Outer half of a derailleur's chain cage. It hangs on two links and carries the inner half.

Datum: the outer link's lower pivot, mid-width; x forward, y inboard, z up.

- Outer link: 11.5 mm wide, on a 4 mm rivet.
- Inner pivot: 4 mm rivet at y = 16.5, z = −14. Link, spring and sleeve fill x = −5.5 to 22.7.
- Inner half: 1.5 mm plate whose chain-side face is at y = 9, held by 3 mm rivets at x = 1 and 16, z = −14.
- At the tail that face is at y = 10. An M4 countersunk screw at x = −61.5, z = −55.6 joins both halves, head toward the chain, and must come out.
- The chain, 7.3 mm wide, runs between the two halves and slants outward to the rear.
- It pushes this part outward with 60 N, up to 29 mm below the datum near x = 0.
- Nothing further back than x = −98.
- Rain, grit, chain wear; 20,000 a year.

All four pivot lugs are folded from this one piece of 1.5 mm steel, so the distance between the pivots doesn't depend on a riveted joint. The holes are reamed in one jig after folding. The top lugs stand 11.7 mm apart round an 11.5 mm link.

A bridge 9.3 mm wide carries the plate. 60 N at the lower edge, 23 mm below it, gives 60 × 23 / (9.3 × 1.5² / 6) = 396 MPa. S355 sheet yields at 355, so the plate is case hardened 0.25 mm deep, which also resists the chain. The notches beside the lugs' roots have a 0.75 mm radius. The lugs' eyes stay soft for staking.

The bridge turns down into a flange for the inner half and leaves 12 mm for the chain. The rear steps 1.8 mm outward for the chain's slant, and the nose has a lip turned 25° inward.

The tail folds under the chain and back, to a countersunk eye for the screw. Nickel and chrome protect the surface.

The model, in CadQuery:

```python
"""Outer plate. The origin lies 6 mm outboard of the brief's datum and 18.7 mm below it."""

import cadquery as cq
from math import acos, atan2, cos, degrees, dist, hypot, radians, sin, tan

LINK_W = 10.5
END_PLAY = 0.1
INNER_PLAY = 0.3
FOOT = cq.Vector(0, 6, 18.7)  # lower outer pivot
SPAN = cq.Vector(0, 16.5, -14)  # from the outer to the inner pivots
LOWER = FOOT + SPAN
BUSH_T = 0.5
LOWER_BUSH = (4, 3.5, 7.5)
RIVET_D = LOWER_BUSH[0]
BEYOND = BUSH_T + END_PLAY / 2  # from a link's face to what holds it
OUTER_FACES = (-LINK_W / 2, LINK_W / 2)  # rear and front
FOOT_FACES = (-5, 2)
OUTER_SEAT = OUTER_FACES[1] + BEYOND
TENON_D = 3
STAKE_D = 4.4
SLEEVE_L = 20.2
SHEET, BEND_R = 1.5, 1.2  # the cut edges are drawn square, and are rounded by the die and the tumbling
BEND_OUT = SHEET + BEND_R
CAGE_W, BRIDGE_Z, CAGE_LUG_R, LUG_HOLE = 16, 13.5, 4, RIVET_D + 0.03  # the hole has room for the plating
LUG_ROOM = 0.05  # each top lug may lean in so far in the quench
TOP_LUGS, TOP_LUG_ROOT = (-OUTER_SEAT - LUG_ROOM, OUTER_SEAT + LUG_ROOM), (4.2, 10)  # inside faces; y
NOTCH_R = SHEET / 2  # in the corners beside the lugs' roots
INNER_LUGS = (TOP_LUGS[0], FOOT_FACES[1] + BUSH_T + SLEEVE_L + INNER_PLAY)
SHORT_SPAN, LONG_SPAN = (front - rear for rear, front in (TOP_LUGS, INNER_LUGS))
SHORT_SEAT = cq.Plane(FOOT + cq.Vector(TOP_LUGS[0] - SHEET, 0, 0), cq.Vector(0, 1, 0), cq.Vector(1, 0, 0))  # under a rivet's head
LONG_SEAT = cq.Plane(LOWER + cq.Vector(INNER_LUGS[1] + SHEET, 0, 0), cq.Vector(0, 1, 0), cq.Vector(-1, 0, 0))  # its flush end is at the rear, where the shift cable passes
NECK_X, NECK_Z, BRIDGE_W = 5.8, BRIDGE_Z - BEND_OUT, SHORT_SPAN - 2 * BEND_R
FLANGE_Y, FLANGE_ROOT = 15, 16  # where the inner plate lies on the flange, and the width of the flange's bend
LAP_RIVETS = [(1, LOWER.z), (16, LOWER.z)]
LAP_HOLE = 3.1
NOSE, LIP, LIP_ANGLE = [(23, 4.2), (14.7, -10)], 3, 25  # the inturned lip and its root
TAIL = [(-76.3, -40.9), (-85.4, -38.1)]  # root of the tail's fold
TAIL_W = dist(*TAIL)
OUTER_TOP = [TAIL[1], (-79.4, -31.5), (-65.6, -20.5), (-53.4, -13), (-37.6, -3.6), (-20.8, 3.9), (-8.7, 8.1)]
OUTER_BOW = [(9.4, 8), (16.5, 6.3), NOSE[0]]
OUTER_BOTTOM = [NOSE[1], (-4.3, -10.1), (-20.7, -11.9), (-36.8, -17.1), (-47, -21.7)]
OUTER_HEEL = [(-49.5, -22), (-61.7, -29.9), TAIL[0]]
STEP_AT, STEP_WAY, STEP, STEP_ANGLE = (-53, -19), -22, 1.8, 38  # the outward step for the chain's slant
TAB_BOTTOM, TAB_TOP = [(-8, 3.2), (-4.9, 2.6), (-2, 1.5)], [(5.5, 6), (-1.2, 10.9), (-6, 12.7)]  # the tail's tab, from its root
EYE, EYE_R, EYE_HOLE, EYE_SINK = (-61.5, -36.9), 5.6, 6, 8.4


def on_circle(centre, radius, angle):
    return centre[0] + radius * cos(radians(angle)), centre[1] + radius * sin(radians(angle))


def outline(corners):
    """A polygon's face, rounded at those corners that have a radius."""
    points = [cq.Vector(*corner[:2]) for corner in corners]
    face = cq.Face.makeFromWires(cq.Wire.makePolygon(points, close=True))
    for u, v, *radius in corners:
        if radius:
            nearest = min(face.Vertices(), key=lambda vertex: (vertex.Center() - cq.Vector(u, v)).Length)
            face = face.fillet2D(radius[0], [nearest])
    return face


def turned(points):
    """A round piece about z from its half section."""
    return cq.Workplane("XZ").polyline(points).close().revolve(360, (0, 0, 0), (0, 1, 0)).val()


def edge_plane(panel, a, b):
    """The plane of a sheet's panel, moved to its point a and turned toward b."""
    start, end = panel.toWorldCoords(a), panel.toWorldCoords(b)
    return cq.Plane(start, end - start, panel.zDir)


def notch_radii(root, sides):
    """What rounds the notches before (-1) and after (1) a root of that length."""
    radii = []
    for side in sides:
        u = root if side > 0 else 0
        centre = (u + side * NOTCH_R, NOTCH_R)
        wire = (
            cq.Workplane()
            .moveTo(u, 0)
            .lineTo(centre[0], 0)
            .threePointArc(on_circle(centre, NOTCH_R, 225 if side > 0 else -45), (u, NOTCH_R))
            .close()
            .val()
        )
        radii.append(cq.Face.makeFromWires(wire))
    return radii


def bent_up(face):
    """A small shape of sheet at the start of an upward bend along x."""
    bend = (
        cq.Workplane("YZ", origin=(-20, 0, 0))
        .center(0, BEND_OUT)
        .circle(BEND_OUT)
        .circle(BEND_R)
        .extrude(40)
    )
    return cq.Solid.extrudeLinear(face, cq.Vector(0, 0, BEND_OUT)).intersect(bend.val())


def folded(panels, flanges):
    """The bends and panels of flanges. Each has a name, the panel and edge that it leaves to the left, an angle (up is positive) and an outline;
    a lug may have the radii beside its root as well."""
    sheet = cq.Workplane()
    for name, panel, a, b, angle, shape, *radii in flanges:
        edge, centre = edge_plane(panels[panel], a, b), BEND_OUT if angle > 0 else -BEND_R
        bend = (
            cq.Workplane(cq.Plane(edge.origin, edge.xDir, edge.yDir * -1))
            .rect(dist(a, b), SHEET, centered=False)
            .revolve(abs(angle), (0, centre, 0), (angle, centre, 0))
        )
        sheet = sheet.union(bend)
        if radii:
            for face in radii[0]:
                sheet = sheet.union(bent_up(face).moved(cq.Location(edge)))
        place = (
            cq.Location(edge)
            * cq.Location((0, 0, centre))
            * cq.Location((0, 0, 0), (1, 0, 0), angle)
            * cq.Location((0, 0, -centre))
        )
        panels[name] = cq.Plane(place)
        for face in shape.Faces():
            sheet = sheet.union(cq.Solid.extrudeLinear(face, cq.Vector(0, 0, SHEET)).moved(place))
    return sheet


def cage_lug(root, at, reach):
    """A lug on a root of that length, round about its hole."""
    start, stop = (degrees(atan2(-reach, u - at) + side * acos(CAGE_LUG_R / hypot(u - at, reach))) for u, side in ((root, 1), (0, -1)))
    first, middle, last = (on_circle((at, reach), CAGE_LUG_R, angle) for angle in (start, (start + 360 + stop) / 2, stop))
    wire = cq.Workplane().moveTo(0, 0).lineTo(root, 0).lineTo(*first).threePointArc(middle, last).close().val()
    return cq.Face.makeFromWires(wire)


def lug_holes(span):
    """The reamed holes for a rivet: its shank in one lug, its tenon and staked end in the other."""
    return turned([(0, 0), (LUG_HOLE / 2, 0), (LUG_HOLE / 2, SHEET), (TENON_D / 2, SHEET), *staked_end(span + 2 * SHEET)])


def staked_end(z):
    return [(TENON_D / 2, z - (STAKE_D - TENON_D) / 2), (STAKE_D / 2, z), (0, z)]


def outer_side():
    top, bow, bottom, heel = (
        cq.Edge.makeSpline([cq.Vector(*point) for point in points])
        for points in (OUTER_TOP, OUTER_BOW, OUTER_BOTTOM, OUTER_HEEL)
    )
    edges = [
        top,
        cq.Edge.makeTangentArc(top.endPoint(), top.tangentAt(1), cq.Vector(-NECK_X, NECK_Z)),
        bow,
        cq.Edge.makeTangentArc(bow.startPoint(), bow.tangentAt(0) * -1, cq.Vector(NECK_X, NECK_Z)),
        bottom,
        heel,
    ]
    for a, b in (NOSE, TAIL, (OUTER_BOTTOM[-1], OUTER_HEEL[0]), ((-NECK_X, NECK_Z), (NECK_X, NECK_Z))):
        edges.append(cq.Edge.makeLine(cq.Vector(*a), cq.Vector(*b)))
    return cq.Face.makeFromWires(cq.Wire.assembleEdges(edges))


def tail_tab():
    eye = edge_plane(cq.Plane.named("XY"), *TAIL).toLocalCoords(cq.Vector(*EYE))
    start, middle, stop = 115, 197.5, 280
    first, between, last = (on_circle((eye.x, -eye.y), EYE_R, angle) for angle in (start, middle, stop))
    wire = (
        cq.Workplane()
        .moveTo(TAIL_W, 0)
        .spline([*TAB_TOP, first], tangents=[(-0.2, 1), on_circle((0, 0), 1, start + 90)], includeCurrent=True)
        .threePointArc(between, last)
        .spline([*TAB_BOTTOM, (0, 0)], tangents=[on_circle((0, 0), 1, stop + 90), (0.5, -1)], includeCurrent=True)
        .close()
        .val()
    )
    return cq.Face.makeFromWires(wire)


def outer_flanges():
    lip, neck = dist(*NOSE), 2 * NECK_X
    bridge, tail = FLANGE_Y - 2 * BEND_OUT, CAGE_W + STEP - 2 * BEND_OUT
    left, right, wide = (neck - BRIDGE_W) / 2, (neck + BRIDGE_W) / 2, (neck - BRIDGE_W) / 2 + FLANGE_ROOT
    near, far, hole = (y - BEND_OUT for y in (*TOP_LUG_ROOT, FOOT.y))
    deck = outline([(left, 0), (right, 0), (right, bridge - 0.6, NOTCH_R), (wide, bridge - 0.6), (wide, bridge), (left, bridge)])
    deck = deck.fuse(*[face.moved(cq.Location((left, 0, 0))) for face in notch_radii(BRIDGE_W, (-1, 1))]).clean()
    top_lug = lambda at: cage_lug(far - near, at, FOOT.z - BRIDGE_Z - BEND_R)
    length, high, low = LONG_SPAN - 2 * BEND_R, NECK_Z - LOWER.z - CAGE_LUG_R, NECK_Z - LOWER.z + CAGE_LUG_R
    flange = outline([(0, 0), (FLANGE_ROOT, 0), (FLANGE_ROOT, high, 1.5), (length, high), (length, low), (0, low)])
    inner_lug = cage_lug(low - high, CAGE_LUG_R, LOWER.y - FLANGE_Y - BEND_R)
    return [("lip", "front", *NOSE, -LIP_ANGLE, outline([(0, 0), (lip, 0), (lip - 3.5, LIP, 3), (1, LIP, 2.5)])),
            ("bridge", "front", (-NECK_X, NECK_Z), (NECK_X, NECK_Z), -90, deck),
            ("rear top lug", "bridge", (left, near), (left, far), 90, top_lug(hole - near), notch_radii(far - near, (-1, 1))),
            ("front top lug", "bridge", (right, far), (right, near), 90, top_lug(far - hole), notch_radii(far - near, (-1, 1))),
            ("flange", "bridge", (left, bridge), (wide, bridge), -90, flange),
            ("rear inner lug", "flange", (0, high), (0, low), 90, inner_lug, notch_radii(low - high, (-1,))),
            ("front inner lug", "flange", (length, low), (length, high), 90, inner_lug),
            ("tail", "rear", *TAIL, -90, outline([(0, 0), (TAIL_W, 0), (TAIL_W, tail), (0, tail)])),
            ("tail tab", "tail", (0, tail), (TAIL_W, tail), -90, tail_tab())]


run = STEP / tan(radians(STEP_ANGLE)) / 2
bend = BEND_R + SHEET / 2
middle = outline([(-40, STEP), (-run, STEP, bend), (run, 0, bend), (80, 0), (80, -10), (-40, -10)])  # of the sheet, through the step
under = cq.Solid.extrudeLinear(middle, cq.Vector(0, 0, 180)).moved(
    cq.Location((*STEP_AT, 0))
    * cq.Location((0, 0, 0), (0, 0, 1), STEP_WAY + 90)
    * cq.Location(cq.Plane.named("XZ", (0, 90, 0)))
)
trim = cq.Solid.extrudeLinear(outer_side(), cq.Vector(0, 0, 10)).moved(cq.Location((0, 0, -5)))

# only the faces along the middle of the sheet reach into the trim
plate = cq.Workplane()
for face in under.Faces():
    for strip in face.intersect(trim).Faces():
        strip = strip.moved(cq.Location(cq.Plane.named("XZ", (0, SHEET / 2, 0))))
        plate = plate.union(strip.thicken(SHEET / 2)).union(strip.thicken(-SHEET / 2))

panels = {"front": cq.Plane.named("XZ", (0, SHEET, 0)), "rear": cq.Plane.named("XZ", (0, SHEET - STEP, 0))}
plate = plate.union(folded(panels, outer_flanges()))
plate = plate.cut(lug_holes(SHORT_SPAN).moved(cq.Location(SHORT_SEAT)))
plate = plate.cut(lug_holes(LONG_SPAN).moved(cq.Location(LONG_SEAT)))
plate = (
    plate.copyWorkplane(cq.Workplane("XZ", origin=(0, FLANGE_Y - SHEET, 0)))
    .pushPoints(LAP_RIVETS)
    .hole(LAP_HOLE, SHEET)
)
plate = (
    plate.copyWorkplane(cq.Workplane("XZ", origin=(0, CAGE_W - SHEET, 0)))
    .pushPoints([EYE])
    .cskHole(EYE_HOLE, EYE_SINK, 90, SHEET)
)

result = plate
```
